Squeezing the end of a drone's battery should free it, and pushing it home should lock it. Measure forward from the battery's rear end, at mid height. The battery is 32.8 mm wide with 3.5 mm corners, and its two case halves leave a notch 10.4 mm high round the end, from 0 to 22.9 mm. Inside, they clamp a 1.1 mm gap round two 1.7 mm screws, 10 mm forward and 6.5 mm off centre. Ribs 14.5 mm forward end 14.2 mm off centre. The body's doorway is 33.7 mm wide, with its wall from 17.8 to 19.3 mm forward, so fingers reach only what lies behind that. A hard landing pulls on the 82 g battery with about 6 N. The latch is used daily, and 100,000 are needed a year.

Both actions need springs, and a plastic band that bends does the work without metal parts. The latch is one ABS band round the battery's end, 10 mm high and 1.4 mm thick, with a free tab along each side.

A barb on each tab stands 1.2 mm proud and overlaps the doorway's wall by about 0.8 mm. Its sloping front lets the battery snap in.

The finger pads sit 14.5 mm forward, just outside the body, and 11 mm from the tabs' roots. The ribs behind them stop the squeeze after 0.85 mm. The strain is then 1.5 x 1.4 x 0.85/11² = 1.5%, about as much as ABS stands in daily use, so the tabs' life is to be tested. The barbs have by then moved in far enough to clear the wall.

A 1.1 mm plate inside the band is clamped by the two screws. It widens into the corners, so only the tabs bend.

CAD program (build123d, mm):

```python
"""Battery latch. A band round the pack's end, about its middle height; its two tabs are squeezed to free the barbs.
The battery's rear end is at y = 76, and forward is toward -y."""

import math
from build123d import *

COVE = 0.6
WALL = 1.1
CLEAR_D = 1.9
PACK_HALF = 16.4
PACK_REAR = 76
PACK_CORNER = 3.5
PACK_SCREWS = [(s * x, y) for x, y in ((13.1, -27), (6.5, 66)) for s in (-1, 1)]
LATCH_FRONT, LATCH_HIGH, LATCH_THICK, LATCH_BARB, LATCH_CATCH = 53.5, 10, 1.4, 1.2, 56.4
LATCH_PAD_Y = 61.5
LATCH_PAD = (4, 1.6)


def lean(degrees):
    return math.tan(math.radians(degrees))


def both_sides(half):
    return [*half, *((-x, y, r) for x, y, r in reversed(half))]


def outline(corners, grow=0):
    """The closed outline through corners (x, y, radius), anticlockwise, grown outward."""
    arcs = []
    for before, (x, y, radius), after in zip([corners[-1], *corners], corners, [*corners[1:], corners[0]]):
        come, go = Vector(x - before[0], y - before[1]).normalized(), Vector(after[0] - x, after[1] - y).normalized()
        turn = math.atan2(come.cross(go).Z, come.dot(go))
        corner = Vector(x, y) + Vector(come.Y + go.Y, -come.X - go.X) * (grow / (1 + come.dot(go)))
        radius = radius and max(radius + grow * math.copysign(1, turn), 0.2)
        reach, sag = radius * math.tan(abs(turn) / 2), radius / math.cos(turn / 2) - radius
        arcs.append((corner - come * reach, radius and corner + (go - come).normalized() * sag, corner + go * reach))
    edges = []
    for (start, middle, end), following in zip(arcs, [*arcs[1:], arcs[0]]):
        edges += [Edge.make_three_point_arc(start, middle, end)] if middle else []
        edges.append(Edge.make_line(end, following[0]))
    return Wire(edges)


def prism(corners, z0, z1, draft=0, grow=0, on=Plane.XY):
    """An outline at z0, drawn out to z1; a positive draft narrows it on the way."""
    start = Pos(Z=z0) * outline(corners, grow)
    if not draft:
        return on.location * Solid.extrude(Face(start), (0, 0, z1 - z0))
    end = Pos(Z=z1) * outline(corners, grow - abs(z1 - z0) * lean(draft))
    return on.location * Solid.make_loft([start, end], ruled=True)


outer, inner, root, (long, proud) = PACK_HALF, PACK_HALF - LATCH_THICK, PACK_REAR - PACK_CORNER, LATCH_PAD
half = [(inner, LATCH_FRONT, 0), (outer, LATCH_FRONT, 0), (outer + LATCH_BARB, LATCH_CATCH - 0.7, 0),
        (outer + LATCH_BARB, LATCH_CATCH, 0), (outer, LATCH_CATCH, 0), (outer, LATCH_PAD_Y - long / 2 - 0.5, 0),
        (outer + proud, LATCH_PAD_Y - long / 2, 0.5), (outer + proud, LATCH_PAD_Y + long / 2 - 1, 0.5),
        (outer, LATCH_PAD_Y + long / 2, 0), (outer, PACK_REAR, PACK_CORNER)]
band = [*both_sides(half), *((s * inner, PACK_REAR - LATCH_THICK, PACK_CORNER - LATCH_THICK) for s in (-1, 1))]
# The plate under the screws widens into the corners, so that only the tabs bend
plate = both_sides([(9.5, PACK_SCREWS[2][1] - 2.5, 0.5), (9.5, root - 4, 0), (inner + 0.3, root + 0.8, 0), (inner - 1.5, PACK_REAR - 0.7, 0)])
with BuildPart() as latch:
    add([prism(band, 0, way * LATCH_HIGH / 2, 0.6) for way in (-1, 1)])
    with BuildSketch():
        add(Face(outline(plate)))
        with Locations(*PACK_SCREWS[2:]):
            Circle(CLEAR_D / 2, mode=Mode.SUBTRACT)
    extrude(amount=WALL / 2, both=True)
    roots = [edge for edge in latch.edges() if abs(abs(edge.center().Z) - WALL / 2) < 0.01 and edge.center().Y > root + 1]
    fillet(roots, COVE)

result = latch.part
```
